We need a stiffener for the floor of a lifting robot, 6,000 a year. The floor is an 8 mm steel plate. Guide posts bolted to it pass in up to 208 N m each when a load sits off centre, and the plate alone is too soft.

Measure across the robot from its centreline, and up from the plate's top. A longitudinal wall has its outer face at 50. Where one of the stiffeners meets it, it has an opening from 27 to 49 up. A post's axis is at 205, and the stiffener's middle plane passes 47 beside it. The plate has a slot 30.2 long and 8.2 wide, centred at 140. A swinging arm begins at 262, and a lug on it reaches in to 234 beside one of the stiffeners.

Cable clamps with M4 studs, 6 long, go on top at 67, 122 and 155. A gearbox comes down to 60 above the plate, and a clamp 16 high must fit beneath it. The robot works indoors, in dust.

Bending stiffness across the floor is what counts, so I stand a plate on edge and weld it to both floor and wall. At the wall's opening the weld on its end stops at 27, and the top 9 stays free. It is 8 mm S355, laser cut, with a tab 30 wide and 6 deep that finds its place in the slot without a jig.

It runs from the wall at 50 to 232, past the post's axis and 2 short of the arm's lug. I make it 36 high. On its own that gives 8 x 36³ / 12 = 31,000 mm⁴, seven times a 100 mm strip of the floor plate. With a 16 mm clamp on top it reaches 52, which leaves 8 under the gearbox.

The outer top corner is rounded to R18. Three M4 threads, 8 deep, are tapped into the top edge for the clamps, so they need no brackets. All ribs carry all three threads, so there is only one part to stock.

CAD program (CadQuery, mm):

```python
"""Floor rib. It lies flat: x runs across the robot from its centreline, y up from the floor plate's top."""

import math
import cadquery as cq

PITCH = {3: 0.5, 4: 0.7, 5: 0.8, 6: 1.0, 8: 1.25, 10: 1.5}
TAP_DRILL = {3: 2.5, 4: 3.3, 5: 4.2, 6: 5.0, 8: 6.8, 10: 8.5}
DRILL_POINT = 140
BASE_T, RIB_T = 8, 10
TAB_W = 30
TAB_H = 6
SPINE_Y = 45
FLOOR_RIB_END = 232
FLOOR_RIB_H = 36
FLOOR_RIB_TAB = 140
WHEEL_CLAMP_Y, ENCODER_CLAMP_Y, HOME_CLAMP_Y = 122, 67, 155  # on the floor ribs


def edge_threads(height, t, places, d, depth):
    """Blind threads in the top edge of a plate that lies flat, drilled three pitches deeper."""
    core, drilled = TAP_DRILL[d] / 2, depth + 3 * PITCH[d]
    point = core / math.tan(math.radians(DRILL_POINT / 2))
    tool = (
        cq.Workplane("XY")
        .polyline([(0, 0), (0, -drilled - point), (core, -drilled), (core, -depth), (d / 2, -depth), (d / 2, 0)])
        .close()
        .revolve(360, (0, 0, 0), (0, 1, 0))
    )
    return [tool.translate((x, height, t / 2)) for x in places]


RIB_THREADS, RIB_THREAD = (ENCODER_CLAMP_Y, WHEEL_CLAMP_Y, HOME_CLAMP_Y), 8

start = SPINE_Y + RIB_T / 2
tab = cq.Workplane("XY").center(FLOOR_RIB_TAB, -TAB_H / 2).rect(TAB_W, TAB_H).extrude(BASE_T)
rib = (
    cq.Workplane("XY", origin=(start, 0, 0))
    .box(FLOOR_RIB_END - start, FLOOR_RIB_H, BASE_T, centered=False)
    .edges("|Z and >X and >Y")
    .fillet(FLOOR_RIB_H / 2)
    .union(tab)
)
for thread in edge_threads(FLOOR_RIB_H, BASE_T, RIB_THREADS, 4, RIB_THREAD):
    rib = rib.cut(thread)

result = rib
```
